One jaw of a seven-jaw meter socket only gives the meter its neutral reference. This part carries that copper jaw on an insulating block and connects it to a lead. Distances run from the jaw's bolt towards the meter's middle.

- Jaw: base 20 mm long and 16 wide, centred on an M5 bolt. It must sit 4.0 in front of the block. The bolt's head lies behind, in a 12 mm window in the block.
- Block: an M5 screw at 24 goes into a captive nut.
- Lead: a ring terminal 0.8 thick at 36.5, under an M4 x 6 screw. The block has a 7 mm hole behind it.
- Load: 86 N at the jaw, in or out, as the meter is plugged or pulled; under 1 A.
- Room: 16.5 between ribs beside the jaw; walls at 84 and, the other way, at 19.
- Quantity: 20,000 a year, indoors of a rainproof box.

Under 1 A flows here, so bending and the jaw's height decide the section. The tag is a straight piece of copper ETP bar, 16 x 4 mm, sawn to 53, drilled, tapped and tinned. Copper matches the jaw, and 4 is the height that the jaw needs above the block.

The worst pull is 86 N at the jaw, 24 from the block screw: 86 x 24 = 2,064 N·mm. Across the 5.5 hole the section modulus is (16 - 5.5) x 4² / 6 = 28 mm³, so the stress is 74 MPa, modest for drawn bar.

The bar begins 10 behind the jaw's bolt, so the whole base is supported, and its 16 width spans the 12 mm window with 2 to spare on each side. It also fits between the ribs.

At 36.5 the M4 thread is cut straight into the bar. Four millimetres give 5.7 turns, so the lead needs no nut. The far end is at 43.

The part in CadQuery (millimetres):

```python
"""Neutral tag."""

import cadquery as cq

M5_CLEAR = 5.5
M4 = 4
BLADES = 73  # ANSI C12.7 form 16S: upright blades 19 x 2.4
ROW = BLADES / 2
JAW_L = 20
JAW_W = 16
STRAP_T = 4
TAG_ANCHOR = 24
TAG_SCREW = ROW
TAG_END = 43

tag = (
    cq.Workplane("XY")
    .center((TAG_END - JAW_L / 2) / 2, 0)
    .rect(TAG_END + JAW_L / 2, JAW_W)
    .extrude(STRAP_T / 2, both=True)
    .cut(
        cq.Workplane("XY")
        .pushPoints([(0, 0), (TAG_ANCHOR, 0)])
        .circle(M5_CLEAR / 2)
        .extrude(STRAP_T, both=True)
    )
    .cut(
        cq.Workplane("XY")
        .center(TAG_SCREW, 0)
        .circle(M4 / 2)
        .extrude(STRAP_T, both=True)
    )
)

result = tag
```
